- A fixed axle across a twin-bodied pool cleaner. Two brush rollers turn on it, one each side of the middle, in water-lubricated plastic hubs.
- Distances from the middle of the machine: a supporting arm 8 mm thick at 0; side plates whose 8 mm deep sockets end at ±385 mm.
- M5 screws through the side plates reach 12 mm into the axle's ends and hold the plates on.
- The hubs are 16.4 mm outside and can be bored up to 12 mm.
- The sideways pull of each roller's drive track reaches the axle 358 mm from the middle, with 220 N at rest and 340 N at the motor's peak.
- Always wet with chlorinated water; 4,000 a year.

The track's pull arrives close to the side plate, 23 mm from the middle of its socket. With the other support at the centre arm, the moment is 340 × 23 × 358 / 381 = 7,350 N mm. A 10 mm bar has a section modulus of 98 mm³ and sees 75 MPa, well inside what 316 bears. An 8 mm bar would also carry it, but would leave only 1.5 mm of wall round an M5 thread; 10 mm leaves 2.5 mm.

316 is chosen because the surface is a bearing as well as a beam, and pitting from chlorides would wear the plastic hubs.

Bright drawn bar is already round and smooth enough to run on, so its outside is left alone. The lathe only faces it to 770 mm, chamfers the ends by 0.5 mm, drills 18 mm deep and taps M5 for 14 mm. That gives the screws 2 mm to spare. Both ends are alike, so it fits either way round.

CAD program (build123d, mm):

```python
"""Axle."""

import math
from functools import cache
from build123d import *

HALF_X = 176
AXLE_D = 10
AXLE_END = 209
XY = Plane.XY
XZ = Plane.XZ


def sketch(shape, inset=0.0):
    """A face from a diameter, or from corners (u, v, radius), with its edge moved inward by inset."""
    if isinstance(shape, Face):
        return shape
    if isinstance(shape, (int, float)):
        return Face(Wire.make_circle(shape / 2 - inset))
    if sum(a[0] * b[1] - b[0] * a[1] for a, b in zip(shape, shape[1:] + shape[:1])) < 0:
        shape = shape[::-1]
    points, corners = [Vector(p[0], p[1]) for p in shape], []
    for k, point in enumerate(points):
        come, go = (point - points[k - 1]).normalized(), (points[(k + 1) % len(points)] - point).normalized()
        bend = math.atan2(come.cross(go).Z, come.dot(go))
        side = math.copysign(1, bend)
        inward = Vector(-come.Y - go.Y, come.X + go.X).normalized()
        point += inward * (inset / math.cos(bend / 2))
        if len(shape[k]) > 2 and shape[k][2]:
            r = max(shape[k][2] - side * inset, 0.3)
            reach = r * math.tan(abs(bend) / 2)
            corners.append([point - come * reach, point + inward * (side * r * (1 / math.cos(bend / 2) - 1)), point + go * reach])
        else:
            corners.append([point])
    edges = []
    for corner, following in zip(corners, corners[1:] + corners[:1]):
        if len(corner) == 3:
            edges.append(Edge.make_three_point_arc(*corner))
        edges.append(Edge.make_line(corner[-1], following[0]))
    return Face(Wire(edges))


def spin(profile, plane=XY, at=((0, 0),), mode=Mode.ADD):
    """Revolves a profile (radius, height, corner radius) about the plane's normal."""
    with BuildPart() as feature:
        revolve(XZ * sketch(profile), Axis.Z)
    add([feature.part.moved(Location(plane) * Pos(u, v)) for u, v in at], mode=mode)


AXLE_L, AXLE_THREAD_L, AXLE_DRILL_L = 2 * (HALF_X + AXLE_END), 14, 18


@cache
def make_axle():
    """Tapped M5 at both ends."""
    half, r = AXLE_L / 2, AXLE_D / 2
    end = [(0, half - AXLE_DRILL_L - 1.25), (2.1, half - AXLE_DRILL_L), (2.1, half - AXLE_THREAD_L), (2.5, half - AXLE_THREAD_L), (2.5, half), (r - 0.5, half), (r, half - 0.5)]
    with BuildPart() as axle:
        spin(end + [(radius, -z) for radius, z in reversed(end)])
    return axle.part


result = make_axle()
```
